This is the visible neck between a pan drive and a camera head on an exhibit rover. Measure up from its lower end.

Below, it stands on a 25 mm collar and slips over a spigot 22.25 in diameter and 28 long. Above, the head's collar rests on it at 115, with a spigot of the same diameter reaching 22 down. Both spigots have M3 cross threads, right through, at 18 and at 99, in line with each other. A fixed ring with a 26.2 mm bore surrounds the lowest millimetre and mustn't be touched as the mast turns. A 3 mm camera lead with a 5 x 2.8 plug has to pass up the inside.

Visitors push the camera: 38 N sideways, 174 up. The head must sit straight and without play. Black, indoors, dusty. Two a year.

Stock tube does nearly all of this. I take 25 x 1.5 in 6063-T6, sawn to 115 mm; 25 matches the collar below and leaves 0.6 all round in the fixed ring.

A stock bore of 22 is too small for the spigots, and not round or exact enough to seat them. So both ends are bored to 22.3, which leaves 0.05 on the diameter, and 29 deep, just past the longer spigot. The wall there is still 1.35 mm.

Two pairs of 3.4 mm holes at 18 and 99 take the cross screws, drilled in one jig so that they line up. The lower pair is the weakest place: 38 N × 156 mm on about 460 mm³ is 13 MPa, far below what the alloy bears, even with the stress raised at the holes' edges.

The outside is painted black with the bores masked, because paint would use up the fit.

CAD program (OpenSCAD, mm):

```openscad
// Mast tube. z is the height above the ground: the tube's lower end lies at z = 197.

$fn = 96;

CLEAR_3 = 3.4;
DECK_Z = 195;
MAST_D = 25;
MAST_WALL = 1.5;
MAST_Z = [DECK_Z + 2, 312];
MAST_SCREW_Z = [215, 296];
MAST_SEAT = [22.3, 29]; // both ends of the tube are bored: diameter, depth
eps = 0.01;

module tube() {
    difference() {
        translate([0, 0, MAST_Z[0]])
            cylinder(d = MAST_D, h = MAST_Z[1] - MAST_Z[0]);

        translate([0, 0, MAST_Z[0] - eps])
            cylinder(d = MAST_D - 2 * MAST_WALL, h = MAST_Z[1] - MAST_Z[0] + 2 * eps);

        for (z = MAST_Z)
            translate([0, 0, z])
                cylinder(d = MAST_SEAT[0], h = 2 * MAST_SEAT[1], center = true);

        for (z = MAST_SCREW_Z)
            translate([0, 0, z])
                rotate([90, 0, 0])
                    cylinder(d = CLEAR_3, h = 2 * MAST_D, center = true);
    }
}

tube();
```
